One nut, turned by wet hands, holds a pool cleaner's suction tube in the frame and keeps the swivelling hose pipe in place. Its lower face is the datum. That face clamps a washer whose domed centre rises into the nut. The frame's collar has a 60 x 5 mm buttress thread, with a 10 degree load flank and three turns, cut only in two opposite flats, and ends at 22 mm in a 62.6 mm recess. The pipe's flange is 50.6 mm across and its top lies at 18.15 mm. Above it the pipe is 37 mm, with a collar and ribs of 40 mm from 54.6 mm up, over which the nut has to be fitted. The pipe must turn freely and be guided near 54 mm. Jolts reach 60 N, in chlorinated water and strong sun. Plan for 40,000 a year.

The nut has to pass 40 mm ribs and then guide a 37 mm pipe, so its upper part must spring. Six slits divide it into fingers about 30 mm long. Their tips close to 37.4 mm, open 1.3 mm a side on the way over the ribs, and then run on the pipe with 0.2 mm of play. PP takes that bending without cracking, resists chlorine, and is UV-stabilised for the sun.

Inside, a 51.2 mm bore takes the pipe's flange. A shoulder at 18.65 mm narrows to 48.5 mm and traps it, with 0.5 mm left for free turning.

The thread is a full three turns, because the collar has teeth only in its two flats and the nut must meet them at any angle. Its steep flank carries the clamp load.

Outside, the nut is a cone from 62 to 42 mm with a flute in each finger for grip. It is injection moulded: the cavity forms cone, flutes and slits, and two jaws form the thread, so nothing has to unscrew.

CAD program (build123d, mm):

```python
"""Hand nut."""

import functools
import math
from build123d import *

CORE_DRAFT = 0.5
SHUT_OFF = 3
SEAT_STATION = 177
THREAD_D = 60
THREAD_PITCH = 5
THREAD_DEPTH = 2.1
THREAD_CREST = 0.8
NUT_TURNS = 3
LOAD_FLANK, BACK_FLANK, THREAD_STATION, THREAD_START = 10, 25, 188, -90
EAR_T = 2
LOCATOR_T = 3
LOCATOR_PLAY = 0.15
PILOT_H = 1.2
WASHER_T = 2.5
NUT_BASE_R = 31
NUT_BASE_STATION = 208.4
NUT_TOP_R = 21
NUT_TOP_STATION = 240
FINGERS, SLIT_W, SLIT_STATION, FLUTE_R, FLUTE_DEPTH = 6, 1.5, 210, 15, 2.7
NUT_BORE_R, NUT_SHOULDER_R, NUT_SHOULDER_STATION = 25.6, 24, 204.5
OUTER_R = 18.5
FINGER_PLAY = 0.2
WASHER_STATION = SEAT_STATION + EAR_T
LOCATOR_STATION = WASHER_STATION + PILOT_H
WASHER_DOME_STATION = LOCATOR_STATION + LOCATOR_T + LOCATOR_PLAY
NUT_STATION = WASHER_DOME_STATION + WASHER_T
THREAD_ROOT_R = THREAD_D / 2 - THREAD_DEPTH


def slope(degrees):
    return math.tan(math.radians(degrees))


def half_section(points, origin=0):
    """The face of (radius, station) points, for a revolve about z; a third number rounds that corner. origin is the station of z = 0."""
    face = Face(Wire.make_polygon([(p[0], 0, p[1] - origin) for p in points]))
    for r, station, radius in (p for p in points if len(p) == 3):
        face = face.fillet_2d(radius, [face.vertices().sort_by_distance((r, 0, station - origin))[0]])
    return face


def turned(points, origin=0):
    return Solid.revolve(half_section(points, origin), 360, Axis.Z)


def nut_bore():
    """The shoulder traps the outer pipe's flange, and the fingers' tips guide the pipe."""
    guide_r = OUTER_R + FINGER_PLAY
    return turned([(0, NUT_STATION), (NUT_BORE_R + 0.2, NUT_STATION), (NUT_BORE_R, NUT_SHOULDER_STATION, 0.3), (NUT_SHOULDER_R + 0.25, NUT_SHOULDER_STATION), (NUT_SHOULDER_R + 0.2, SLIT_STATION - 0.5),
                   (NUT_SHOULDER_R + 0.2 - 7 * slope(SHUT_OFF), SLIT_STATION + 6.5, 10), (guide_r + 0.03, NUT_TOP_STATION - 2.5), (guide_r, NUT_TOP_STATION), (0, NUT_TOP_STATION)], NUT_STATION)


@functools.cache
def make_hand_nut():
    base, floor_r, depth = NUT_BASE_STATION, NUT_BASE_R - FLUTE_DEPTH + 0.1, THREAD_DEPTH + 0.5
    lean = math.degrees(math.atan2(floor_r - NUT_TOP_R + 0.3, NUT_TOP_STATION - base))
    with BuildPart() as cone:
        revolve(half_section([(0, base), (NUT_BASE_R, base), (NUT_BASE_R - 0.05, base + 1.2), (NUT_TOP_R, NUT_TOP_STATION), (0, NUT_TOP_STATION)], NUT_STATION), Axis.Z)
        # A flute in each finger
        with Locations((0, 0, base - NUT_STATION)), PolarLocations(floor_r, FINGERS, 180 / FINGERS), Locations(Rot(Y=-lean)), Locations((FLUTE_R, 0, -4)):
            Cylinder(FLUTE_R, 45, align=(Align.CENTER, Align.CENTER, Align.MIN), mode=Mode.SUBTRACT)
    with BuildPart() as nut:
        Cylinder(THREAD_ROOT_R, base - NUT_STATION, align=(Align.CENTER, Align.CENTER, Align.MIN))
        tooth = half_section([(THREAD_D / 2 - depth, -THREAD_CREST - depth * slope(BACK_FLANK)), (THREAD_D / 2, -THREAD_CREST), (THREAD_D / 2, 0), (THREAD_D / 2 - depth, depth * slope(LOAD_FLANK))])
        turn = Solid.sweep(tooth, Edge.make_helix(THREAD_PITCH, THREAD_PITCH, THREAD_D / 2), is_frenet=True)
        for k in range(NUT_TURNS):
            add(Location((0, 0, THREAD_STATION - NUT_STATION + k * THREAD_PITCH), (0, 0, THREAD_START)) * turn)
        add(cone.part)
        add(nut_bore(), mode=Mode.SUBTRACT)
        # Slits let the fingers spring over the pipe's ribs and flare
        with BuildSketch(Plane.XY.offset(SLIT_STATION - NUT_STATION)):
            with PolarLocations(NUT_BASE_R - 7, FINGERS):
                Rectangle(18, SLIT_W - 0.2)
        extrude(amount=NUT_TOP_STATION - SLIT_STATION + 1, taper=-CORE_DRAFT, mode=Mode.SUBTRACT)
    return nut.part


result = make_hand_nut()
```
